One face of a varistor block, 25 x 25 x 4.7 mm with resin round its rim, has to be connected to a spring socket in the base. Measured from the middle of the rail's face and the cartridge's centre plane, the block is centred 39.2 mm forward and 5.9 mm down, and the face to connect lies 6.1 mm to the left. The cartridge's wall is 7.8 mm to the left at its rear end, 10 mm forward, and its draft of 0.55° brings it in to 7.4 mm at 50 mm forward. The socket takes a blade of 7 x 0.8 mm lying flat, centred 17.5 mm down, with its tip 5 mm forward; plugging pushes on it with up to 27 N. Behind the block stands a plastic rib of the cartridge, with its rear face 25 mm forward, that can take this push. The path carries surges of 20 kA, about 5,000 A²s, and leads the block's heat away. The joint to the block is soldered. We need 150,000 a year.

Since the socket fixes the blade at 0.8 mm, I make everything from one 0.8 mm copper strip: electrode, lead and blade in one, with no joint between them. A progressive die blanks it and folds the blade up, and it is tinned for solder and socket.

The electrode is a 21 mm square with 2 mm corners. It leaves 2 mm of the block's edge free for the resin, and its outer face stays at least 0.5 mm from the cartridge's wall, which comes closest at the electrode's front edge.

From its rear edge a lead runs back and then turns down, 6 mm wide. A bend of 1 mm inside radius turns it inwards, behind the block, into the blade, which is 7 mm wide and reaches 17 mm from the lead's middle to the tip. Past the bend, where the strip runs inwards, its front edge lies against the rib, 25 mm forward, so that plugging does not twist the lead. The lead is the narrowest section, 6 x 0.8 = 4.8 mm², and a 20 kA surge warms it by about 1 K. The tip's corners are chamfered by 1 mm to find the socket.

The part in build123d (millimetres):

```python
"""Blade electrode."""

from build123d import *

BLADE_Z, BLADE_W, BLADE_TIP, TIP_CHAMFER, COPPER_T, COPPER_R = 17.5, 7, -5, 1, 0.8, 1
WEB = 1.2
MOV_T = 4.7
MOV_Y = -39.2
MOV_Z = -5.9
ELECTRODE = 21
MOV_X = -WEB / 2 - COPPER_T - MOV_T
LEAD_Y, LEAD_W, LEAD_Z = -22, 6, -10.5
LEAD_PATH = [(MOV_X - COPPER_T / 2, LEAD_Z), (MOV_X - COPPER_T / 2, -BLADE_Z), (BLADE_W / 2, -BLADE_Z)]


def side(x):
    """Sketch plane (y, z); it extrudes to the right."""
    return Plane.YZ.offset(x)


def front(y):
    """Sketch plane (x, z); it extrudes to the front."""
    return Plane.XZ.offset(-y)


def bent(path, t, r):
    """Section of a strip of thickness t along a centre line, with inside radius r."""
    with BuildSketch() as s:
        with BuildLine():
            FilletPolyline(*path, radius=r + t / 2)
        trace(line_width=t)
    return s.sketch


def blade_electrode_plate():
    with BuildSketch() as s:
        with Locations((MOV_Y, MOV_Z)):
            RectangleRounded(ELECTRODE, ELECTRODE, 2)
        with Locations((MOV_Y, LEAD_Z)):
            Rectangle(LEAD_Y + LEAD_W / 2 - MOV_Y, BLADE_W, align=(Align.MIN, Align.CENTER))
    return s.sketch


with BuildPart() as p:
    extrude(side(MOV_X) * blade_electrode_plate(), -COPPER_T)
    extrude(front(LEAD_Y) * bent(LEAD_PATH, COPPER_T, COPPER_R), LEAD_W / 2, both=True)
    with Locations((0, (LEAD_Y + BLADE_TIP) / 2, -BLADE_Z)):
        Box(BLADE_W, BLADE_TIP - LEAD_Y, COPPER_T)
    chamfer(p.edges().filter_by(Axis.Z).group_by(Axis.Y)[-1], TIP_CHAMFER)

result = p.part
```
